A coil winder brakes its wire between two felt rings, 26 mm across with an 8.3 mm bore, that are pressed together on an 8 mm sleeve, and each felt needs a stiff backing that spreads the force over it. One backing rests on a spacer 12 mm in diameter; the other is pushed by coil springs of 11.8 and 17 mm outside diameter with up to 130 N and must slide on the sleeve as the wire's thickness changes. Eyelets for the wire stand 29 mm above and below the sleeve's axis, and enamel dust collects here. One design should serve both places, which makes 1,000 a year.

Felt pressed only in its middle would grip the wire unevenly, so a steel disc stands behind each ring. It is 28 mm across, 1 mm beyond the felt all round, and well inside the eyelets.

The 8.3 mm bore leaves 0.15 mm round the sleeve. The disc can slide under the light spring alone, and dust does not jam it at once.

The disc on the small spacer is bent most, because the felt pushes on it further out than the spacer holds it: 130 / 2π × 4.2 / (9.85 × 1.5² / 6) = 24 MPa. At 1.5 mm thickness it therefore stays practically flat.

Both discs are alike. They are laser-cut from 304 sheet and tumbled, which takes off the burr beside the wire. Stainless needs no coating, so there is none to rub off on the sleeve.

The model, in build123d:

```python
"""Tension disc."""

from functools import cache
from build123d import *

TENSION_D = 28
TENSION_DISC_T = 1.5
TENSION_BORE = 8.3


def turned(*steps, bore=0, start=0):
    """Half section about z: each step is (diameter, length), or (diameter, diameter, length) for a cone."""
    line, z = [(bore / 2, start)], start
    for *d, length in steps:
        line += [(d[0] / 2, z), (d[-1] / 2, z + length)]
        z += length
    with BuildSketch(Plane.XZ) as section:
        Polygon(*dict.fromkeys([*line, (bore / 2, z)]), align=None)
    return section.sketch


@cache
def make_tension_disc():
    with BuildPart() as disc:
        revolve(turned((TENSION_D, TENSION_DISC_T), bore=TENSION_BORE))
    return disc.part


result = make_tension_disc()
```
